Centre pin of a load turntable. A separate thrust bearing carries the weight; the pin takes the horizontal pull and keeps the table from lifting off. Heights in mm from the underside of the table's hub, downward negative.

- Table hub: 120 mm across, with a centring recess 40 across and 5 deep, and six M8 threads, 14 deep, on an 88 circle.
- Bronze bush in the chassis: -22 to -47, bore 49.93 once pressed in.
- The chassis's floor round the bush lies level with its top, at -22.
- A retaining plate, 76 across, goes on from below with three M8 screws on a 28 circle. It must stay 0.5 clear of the chassis at -47.
- Pull 9 kN, any direction; slow turning.
- 300 a year.

The pin hangs from the table, so it needs a broad flange above and a plain journal below. Both are turned from one slug of C45.

A 39.97 mm pilot, 4 high, centres it in the hub. The flange is 106 across and 8 thick, enough to seat six M8 heads on the 88 circle. Their heads end at -16, with 6 left above the chassis.

The journal is 49.8, which leaves 0.13 in the bush. The pull gives 9,000 / (50 x 25) = 7.2 MPa there. It acts 26.5 below the flange, so the shank bends with 240 N m, or 20 MPa. Strength isn't the issue; the bush's bore sets the diameter.

The shank ends at -47.5. The retaining plate is clamped to that end face, so its 0.5 of clearance comes from the pin's length and needs no adjusting. Three M8 threads, 14 deep, take its screws.

The model, in build123d:

```python
"""Pivot."""

import math
from build123d import *

AXLE_FIT = 0.03
TABLE_T = 20
TABLE_TOP = 185
TABLE_HUB_L = 6
SEAT_Z = 112
PIVOT_D, PIVOT_FIT, PIVOT_FLANGE_D, PIVOT_FLANGE_T, PIVOT_PILOT_D, PIVOT_PILOT_L = 50, 0.2, 106, 8, 40, 4  # the bush closes 0.07 when pressed in
PIVOT_PCD = 88
PIVOT_SCREWS = 6
RETAINER_PCD = 28
RETAINER_GAP = 0.5
RETAINER_THREAD = 14
TABLE_Z = TABLE_TOP - TABLE_T
PIVOT_L = TABLE_Z - TABLE_HUB_L - SEAT_Z + RETAINER_GAP
PITCH = {3: 0.5, 4: 0.7, 5: 0.8, 6: 1, 8: 1.25, 10: 1.5, 12: 1.75}
TAP_DRILL = {5: 4.2, 6: 5, 8: 6.8, 10: 8.5, 12: 10.2}
CLEARANCE = {3: 3.4, 4: 4.5, 5: 5.5, 6: 6.6, 8: 9, 10: 11, 12: 13.5}


def polar(pcd, count, start=0):
    return [on_circle(pcd, start + 360 * k / count) for k in range(count)]


def on_circle(pcd, angle):
    return pcd / 2 * math.cos(math.radians(angle)), pcd / 2 * math.sin(math.radians(angle))


def drill_depth(d, thread):
    return thread + 2.5 * PITCH[d]


def tapped(d, thread):
    """A blind tapped hole at each current location."""
    Hole(d / 2, thread)
    Hole(TAP_DRILL[d] / 2, drill_depth(d, thread))


def disc(d, z0, z1, mode=Mode.ADD):
    with Locations((0, 0, (z0 + z1) / 2)):
        Cylinder(d / 2, abs(z1 - z0), mode=mode)


def rims(part, *circles):
    """The round edges about the z axis with these diameters and heights."""
    return [e for e in part.edges().filter_by(GeomType.CIRCLE) for d, z in circles
            if abs(2 * e.radius - d) < 1e-3 and (e.arc_center - Vector(0, 0, z)).length < 1e-3]


with BuildPart() as pivot:
    disc(PIVOT_PILOT_D - AXLE_FIT, 0, PIVOT_PILOT_L)
    disc(PIVOT_FLANGE_D, -PIVOT_FLANGE_T, 0)
    disc(PIVOT_D - PIVOT_FIT, -PIVOT_L, -PIVOT_FLANGE_T)
    chamfer(rims(pivot, (PIVOT_PILOT_D - AXLE_FIT, PIVOT_PILOT_L), (PIVOT_FLANGE_D, -PIVOT_FLANGE_T), (PIVOT_D - PIVOT_FIT, -PIVOT_L)), 1)
    with Locations(*polar(PIVOT_PCD, PIVOT_SCREWS)):
        Hole(CLEARANCE[8] / 2)
    with Locations(*[Plane((x, y, -PIVOT_L), z_dir=(0, 0, -1)) for x, y in polar(RETAINER_PCD, 3)]):
        tapped(8, RETAINER_THREAD)

result = pivot.part
```
